The power bay of a firefighting drone needs a top that keeps hose water out but lets cables and cooling air in. The datum is the bay's centre, x to the right as seen from the drone's front and y rearward.

- It covers walls that measure 340 × 406 mm outside.
- Eight posts with M4 threads stand at (40, ±196), (±163, ±196) and (±163, 0).
- Two M20 cable glands: (−142, −8.5) and (−104, −8.5).
- One M25 gland: (−122, 30).
- A rain cowl is bonded on top, over x 28 to 100 and y −188 to −100. Air enters under it through at least 25 cm², with a mesh screen bonded below.
- The live 75 V cables pass through it, so it should not conduct.
- It carries only the cowl and the pull of the cables.
- Make 60 a year.

With little load and live cables passing through, an insulating sheet is the natural choice. Phenolic laminate 2 mm thick is stiff enough between the posts, takes adhesive and sealant, and is routed without tooling.

The sheet is 340 × 406 mm, flush with the walls, so one bead of sealant closes the seam all round. Eight 4.5 mm holes meet the posts.

The gland holes are 20.3 and 25.3 mm. This is only 0.3 mm over the threads, so the glands' sealing rings lie on a full face.

The air opening is 44 × 66 mm, centred at (71, −142) under the cowl. It gives about 28 cm² and leaves a border all round inside the cowl's footprint, on which the mesh is bonded from below. Its corners have 8 mm radii, which a router cuts easily and which do not start cracks in the laminate.

CAD program (FreeCAD, mm):

```python
"""Bay lid."""

import FreeCAD as App
import Part
from FreeCAD import Vector

CLEAR = {3: 3.4, 4: 4.5, 5: 5.5, 6: 6.6, 8: 9}  # ISO 273 medium holes
FEED_X = {"plus": -142, "minus": -104}  # main cables
FEED_Y = -8.5
LOOM_AT = (-122, 30)
FEED_GLAND = 20
LOOM_GLAND = 25
ENTRY_PLAY = 0.3
BAY_W = 340
BAY_L = 406
PANEL_T = 2
POST = 10
POST_X, POST_Y, MID_X = BAY_W / 2 - PANEL_T - POST / 2, BAY_L / 2 - PANEL_T - POST / 2, 40
POSTS = [(x, y) for x in (MID_X, -POST_X, POST_X) for y in (-POST_Y, POST_Y)] + [(-POST_X, 0), (POST_X, 0)]
INTAKE = (71, -142, 44, 66)  # opening under the cowl


def holes(points, d):
    return [Part.makeCylinder(d / 2, PANEL_T, Vector(x, y, 0)) for x, y in points]


FEED_WAYS = [(x, FEED_Y) for x in FEED_X.values()]


def make_bay_lid():
    lid = Part.makeBox(BAY_W, BAY_L, PANEL_T, Vector(-BAY_W / 2, -BAY_L / 2, 0))
    cuts = holes(FEED_WAYS, FEED_GLAND + ENTRY_PLAY)
    cuts += holes([LOOM_AT], LOOM_GLAND + ENTRY_PLAY)
    x, y, w, h = INTAKE
    intake = Part.makeBox(w, h, PANEL_T, Vector(x - w / 2, y - h / 2, 0))
    corners = [e for e in intake.Edges if e.BoundBox.ZLength > PANEL_T / 2]
    cuts.append(intake.makeFillet(8, corners))
    cuts += holes(POSTS, CLEAR[4])
    return lid.cut(cuts)


result = make_bay_lid()
Part.show(result)
```
